A restaurant robot's tower stands on this plate, which lies on six columns inside the base. Positions are from the drive wheels' midpoint, x across and y back. The columns' M6 screws are at (±100, −88), (±205, 112) and (±146, 65). Two tower feet, x ±153 to ±213 and y 28 to 104, each bring up to 450 N and 58 Nm sideways; their M6 screws are at (±163, 39), (±163, 93) from above and (±201, 58), (±201, 74) from below, with 6 mm dowels at (±177, 39) and (±177, 93). A warm motor driver has M4 screws at (±71, 37) and (±71, 87). Covers use M4 at (±82, −122), (±160, −72), (±100, 205), (±205, 4), (±196, 150), and 4 mm dowels, pressed into this plate, at (±228, −28). Cables need 30 mm ways at (±105, 20), (±105, 150), (±108, 70), (±135, 190). Walls leave x ±249 and y −179 to 263, receding 29.5 degrees from a 75 mm radius at the front's middle. Yearly: 1,500.

The feet's moment settles the thickness and the material: 6 mm S235 plate, laser cut, tapped and reamed in a jig, and powder coated with the threads and dowel holes plugged. The screws from above find a full 6 mm of M6 thread, and those from below pass through 6.6 mm holes into the feet.

The moment doesn't have to travel far through the plate. The axis of one column lies 7 mm inboard of each foot and that of another 8 mm behind it, so the plate is held close to where it is loaded.

Steel also spreads the driver's heat, so the driver is screwed flat on to it. The M4 holes are tapped too, which spares nuts that nobody could reach from below.

In front, the outline follows the receding wall with about 7 mm to spare. Elsewhere it stays about 12 mm or more inside the walls, so a cover can slide past it. The feet's dowels get 6.1 mm holes, which slide over dowels pressed into the feet. Powder, at 0.06 mm or more a side, would close that 0.1 mm of play, so these holes stay bare.

The model, in build123d:

```python
"""Deck plate."""

from math import asin, atan2, cos, degrees, pi, radians, sqrt, tan
from build123d import *

CLEAR = {3: 3.4, 4: 4.5, 5: 5.5, 6: 6.6}  # ISO 273 clearance holes
DOWEL = 6
SMALL_DOWEL = 4
DOWEL_PLAY = 0.1
WIDTH, LENGTH = 525, 558
PLAN_R, CORNER_R = 500, 170
SLOT_APEX, SLOT_ANGLE = -196, 29.5  # the front wall's apex before rounding, and the angle at which it recedes
RIM_DOWEL = (228, -28)
BASE_T = 6
DECK_PLATE_INSET = 28
POSTS = [(100, -88), (205, 112)]
SHELL_SCREWS = [(82, -122)]  # front covers to this plate
LID_SPACERS = [(160, -72), (100, 205)]
SILL_SPACERS = [(205, 4), (196, 150)]
SPACERS = LID_SPACERS + SILL_SPACERS
CABLE_WAYS, CABLE_WAY_D = [(105, 20), (105, 150), (108, 70)], 30
SHELL_PLUG_AT = (135, 190)
UPRIGHT_Y = 66
TOE_SCREWS, HEEL_SCREWS = ([(x, UPRIGHT_Y + end * y) for end in (-1, 1)] for x, y in ((163, 27), (201, 8)))  # from above, and from below
FOOT_DOWELS = [(177, UPRIGHT_Y + end * 27) for end in (-1, 1)]
DRIVER_AT = (0, 62)
DRIVER_HOLES = (142, 50)
ARM_X = 146
ROD_Y = 65


def both(points):
    """The points and their mirror images across x = 0."""
    return [(side * x, y) for x, y in points for side in (-1, 1)]


def grid(across, along, at=(0, 0)):
    """The four corners of a hole pattern."""
    return [(at[0] + i * across / 2, at[1] + k * along / 2) for i in (-1, 1) for k in (-1, 1)]


def runs(corners, inset=0, closed=True):
    """The lines and tangent arcs round corners (u, v, radius), moved inset to their left: (start, end, centre, degrees)."""
    points, turns = [Vector(c[0], c[1]) for c in corners], []
    for k, point in enumerate(points):
        come = (point - points[k - 1]).normalized() if closed or k else (points[1] - point).normalized()
        go = (points[(k + 1) % len(points)] - point).normalized() if closed or k < len(points) - 1 else come
        angle = atan2(come.cross(go).Z, come.dot(go))
        left, hand = Vector(-come.Y, come.X), 1 if angle > 0 else -1
        point += (left + Vector(-go.Y, go.X)) * (inset / (1 + come.dot(go)))
        radius = max(corners[k][2] - hand * inset, 0.4) if len(corners[k]) > 2 else 0
        reach = radius * tan(abs(angle) / 2)
        turns.append((point - come * reach, point + go * reach, point - come * reach + left * hand * radius, degrees(angle)))
    found = []
    for k, (start, end, centre, angle) in enumerate(turns):
        if (end - start).length > 1e-5:
            found.append((start, end, centre, angle))
        if (closed or k < len(turns) - 1) and ((after := turns[(k + 1) % len(turns)][0]) - end).length > 1e-5:
            found.append((end, after, None, 0))
    return found


def edge(run, place=lambda point: point):
    start, end, centre, angle = run
    if centre is None:
        return Edge.make_line(place(start), place(end))
    return Edge.make_three_point_arc(place(start), place(centre + (start - centre).rotate(Axis.Z, angle / 2)), place(end))


def outline(corners, inset=0):
    """The face inside corners (u, v, radius), which run counter-clockwise."""
    return Face(Wire([edge(run) for run in runs(corners, inset)]))


def three_arc_plan():
    """Corner points of the base's plan, and the centre of its corner arc."""
    side, end, reach = Vector(WIDTH / 2 - PLAN_R, 0), Vector(0, LENGTH / 2 - PLAN_R), PLAN_R - CORNER_R
    chord = end - side
    centre = (side + end) / 2 + Vector(-chord.Y, chord.X).normalized() * sqrt(reach**2 - chord.length**2 / 4)
    a, b = asin(centre.Y / reach), asin(centre.X / reach)
    tip = centre + Vector(CORNER_R / cos((pi / 2 - a - b) / 2), 0).rotate(Axis.Z, degrees(pi / 2 + a - b) / 2)
    half = [(side.X + PLAN_R / cos(a), 0, PLAN_R), (tip.X, tip.Y, CORNER_R), (0, end.Y + PLAN_R / cos(b), PLAN_R), (-tip.X, tip.Y, CORNER_R)]
    return half + [(-x, -y, r) for x, y, r in half], centre


PLAN, CORNER = three_arc_plan()
SLOT_END = SLOT_APEX + 300 * tan(radians(SLOT_ANGLE))
SLOT_WALL = [(0, SLOT_APEX, 80), (300, SLOT_END, 30), (300, 120, 30), (-300, 120, 30), (-300, SLOT_END, 30)]


def column_screws():
    return both([*POSTS, (ARM_X, ROD_Y)])


with BuildPart() as plate:
    with BuildSketch() as blank:
        add(outline(PLAN, DECK_PLATE_INSET))
        add(outline(SLOT_WALL[:2] + [(300, 300, 30), (-300, 300, 30), SLOT_WALL[-1]], 12), mode=Mode.INTERSECT)
        fillet(blank.vertices().filter_by(lambda v: v.Y < 0 and abs(v.X) > 200), 6)
        with Locations(both([*CABLE_WAYS, SHELL_PLUG_AT])):
            Circle(CABLE_WAY_D / 2, mode=Mode.SUBTRACT)
    extrude(amount=BASE_T)
    fours = both(SHELL_SCREWS + SPACERS) + grid(*DRIVER_HOLES, DRIVER_AT)
    for points, diameter in ((column_screws() + both(HEEL_SCREWS), CLEAR[6]), (both(FOOT_DOWELS), DOWEL + DOWEL_PLAY), (both(TOE_SCREWS), 6), (fours, 4), (both([RIM_DOWEL]), SMALL_DOWEL)):
        with Locations(points):
            Hole(diameter / 2)

result = plate.part
```
